To sweep a Venus lander's camera through 180 degrees, a stainless worm turns the periscope's spindle. The worm has one right-handed start, module 1, a pressure angle of 20 degrees and a 14 mm pitch diameter, and its axis runs 31 mm from the spindle's. The spindle is 30.01 mm thick. Measured along it from the worm's axis, a ball bearing's inner ring, 34 mm across, begins at 25 mm and needs a shoulder to rest on. A plate with a 39 mm hole lies from 19 to 25 mm, and cables allow 7 mm on the other side. The drive gives 1 N m at the spindle and 1.5 N m at peak, slowly, in dry nitrogen below 60 °C. Four are needed a year.

A centre distance of 31 mm less the worm's 7 mm leaves a pitch radius of 24 mm, so the wheel has 48 teeth of module 1. At the peak of 1.5 N m they carry 63 N, little for a face of 8 mm. Phosphor bronze runs well against the stainless worm.

The blank is turned and the teeth are hobbed at the worm's lead angle of 4.1 degrees. They are straight across, without a hollowed throat, so the wheel's place along the spindle isn't critical.

A 38 mm hub next to the teeth holds an M3 set screw in its 4 mm wall. Beyond it the sleeve narrows to 33.5 mm, passes the plate's hole and ends against the bearing's inner ring without touching the outer one. The 30.05 mm bore slides onto the spindle.

CAD program (FreeCAD, mm):

```python
"""Worm wheel. z runs from the free face of the teeth toward the bearing; the worm's axis lies at z = 4."""

import math

import FreeCAD as App
import Part
from FreeCAD import Vector

BEARING = (30, 42, 7)
MODULE = 1
TEETH = 48
WORM_PITCH_D = 14
BACKLASH = 0.1
WHEEL_FACE = 8
WHEEL = [(38, 21), (33.5, 29)]  # steps of (diameter, z where it ends)
WHEEL_BORE = BEARING[0] + 0.05
WHEEL_EDGE = 0.3  # the chamfer
LEAD_ANGLE = math.degrees(math.atan(MODULE / WORM_PITCH_D))
WHEEL_SCREW_Z = 15
WHEEL_SCREW_D = 3

ORIGIN = Vector(0, 0, 0)
AXIS = Vector(0, 0, 1)


def polar(r, azimuth, z=0):
    return Vector(r * math.cos(math.radians(azimuth)), r * math.sin(math.radians(azimuth)), z)


def half_section():
    (hub_d, hub_end), (seat_d, length) = WHEEL
    hub, seat, bore, edge = hub_d / 2, seat_d / 2, WHEEL_BORE / 2, WHEEL_EDGE
    points = [
        (bore + edge, 0),
        (hub, 0),
        (hub, hub_end),
        (seat, hub_end),
        (seat, length - edge),
        (seat - edge, length),
        (bore + edge, length),
        (bore, length - edge),
        (bore, edge),
        (bore + edge, 0),
    ]
    return Part.Face(Part.makePolygon([Vector(r, 0, z) for r, z in points]))


def wheel_section():
    """Involute teeth, 20 degrees; one stands on +x."""
    pitch = MODULE * TEETH / 2
    base = pitch * math.cos(math.radians(20))
    radii = (pitch - 1.25 * MODULE, pitch - 0.25 * MODULE, pitch + MODULE)
    involute = [math.tan(math.acos(base / r)) - math.acos(base / r) for r in (*radii, pitch)]
    halves = [
        math.degrees((math.pi * MODULE / 2 - BACKLASH) / (2 * pitch) + involute[-1] - i)
        for i in involute[:-1]
    ]
    edges = []
    for k in range(TEETH):
        a = 360 * k / TEETH
        rising = [polar(r, a - h) for r, h in zip(radii, halves)]
        falling = [polar(r, a + h) for r, h in zip(radii, halves)]
        following = polar(radii[0], a + 360 / TEETH - halves[0])
        edges += [
            Part.Arc(*rising).toShape(),
            Part.LineSegment(rising[2], falling[2]).toShape(),
            Part.Arc(*falling[::-1]).toShape(),
            Part.LineSegment(falling[0], following).toShape(),
        ]
    return Part.Wire(edges)


twist = math.degrees(WHEEL_FACE * math.tan(math.radians(LEAD_ANGLE)) / (MODULE * TEETH))
teeth = wheel_section()
lower = teeth.rotated(ORIGIN, AXIS, -twist)
upper = teeth.rotated(ORIGIN, AXIS, twist).translated(Vector(0, 0, WHEEL_FACE))

wheel = Part.makeLoft([lower, upper], True, True)
wheel = wheel.cut(Part.makeCylinder(BEARING[0] / 2 + 1, WHEEL_FACE + 2, Vector(0, 0, -1)))
wheel = wheel.fuse(half_section().revolve(ORIGIN, AXIS, 360)).removeSplitter()

# The tapped hole goes through one wall of the hub
screw_start = Vector(WHEEL[0][0] / 2 + 1, 0, WHEEL_SCREW_Z)
wheel = wheel.cut(Part.makeCylinder(WHEEL_SCREW_D / 2, 7, screw_start, Vector(-1, 0, 0)))

result = wheel
Part.show(result)
```
